- Base of a floor post at which a mobile robot charges.
- Datum: the post's axis at floor level; "ahead" is toward the robot.
- The post is a steel tube, 80 square with 3 walls, closed at the top. The only way in for a tool is a 48 hole in its rear wall, centred 58 up.
- The charger's lead, 10 across, comes up from a duct in the concrete floor and must stay inside the post.
- Load: a robot that fails to stop pushes backward with 950 N, and for a moment with up to 2,900 N, 166 above the floor.
- The robot's bumper comes to 142 ahead of the datum.
- 150 a year.

The push tips the post backward with 950 × 0.166 = 158 N m. The foot must turn that into a pull that the floor can hold. Only one anchor could be reached through the rear hole, and inside the post it would stand some 30 from the middle of the lead's duct. An M12 expansion anchor wants some 60 of sound concrete on every side, so two stand outside the tube instead.

The foot is a plate of 8 mm S235, laser-cut and welded under the tube. At 210 wide and 116 deep it stands 65 out at each side, and 18 out in front and behind, far short of the bumper. Two 13 holes for the anchors lie level with the axis, 80 to each side of it. That is 82 from the middle of the duct, so even a duct 40 across leaves each anchor its 60. From there to the rear edge is 58, so each anchor pulls with 158 / 0.058 / 2 = 1,360 N.

The rear edge presses back with the force of both, 2,720 N, 18 outside the tube. That bends the plate, counted as a strip 116 wide, to 2,720 × 18 / 1,237 = 40 MPa. Beside the tube each anchor bends it to 1,360 × 40 / 1,237 = 44 MPa. At the 2,900 N peak all these figures triple, to 4,150 N on each anchor and 134 MPa in the plate, so the anchors' hold is to be tested.

A 24 hole, 16 ahead of the axis, passes the lead up the front of the post, away from the rear hole. The corners are cut off by 10.

The model, in build123d:

```python
"""Dock foot."""

from build123d import *

DOCK_FOOT = 8
DOCK_FOOT_WIDE, DOCK_FOOT_HALF = 210, 58
DOCK_LEAD_D, DOCK_LEAD_Y, DOCK_ANCHOR_X = 24, 16, 80  # the anchors stand outside the tube, clear of the lead's duct

with BuildPart() as part:
    with BuildSketch() as plate:
        Rectangle(DOCK_FOOT_WIDE, 2 * DOCK_FOOT_HALF)
        chamfer(plate.vertices(), 10)
        for x, y, d in ((-DOCK_ANCHOR_X, 0, 13), (DOCK_ANCHOR_X, 0, 13), (0, DOCK_LEAD_Y, DOCK_LEAD_D)):  # M12 floor anchors and the charger's lead
            with Locations((x, y)):
                Circle(d / 2, mode=Mode.SUBTRACT)
    extrude(amount=DOCK_FOOT)

result = part.part
```
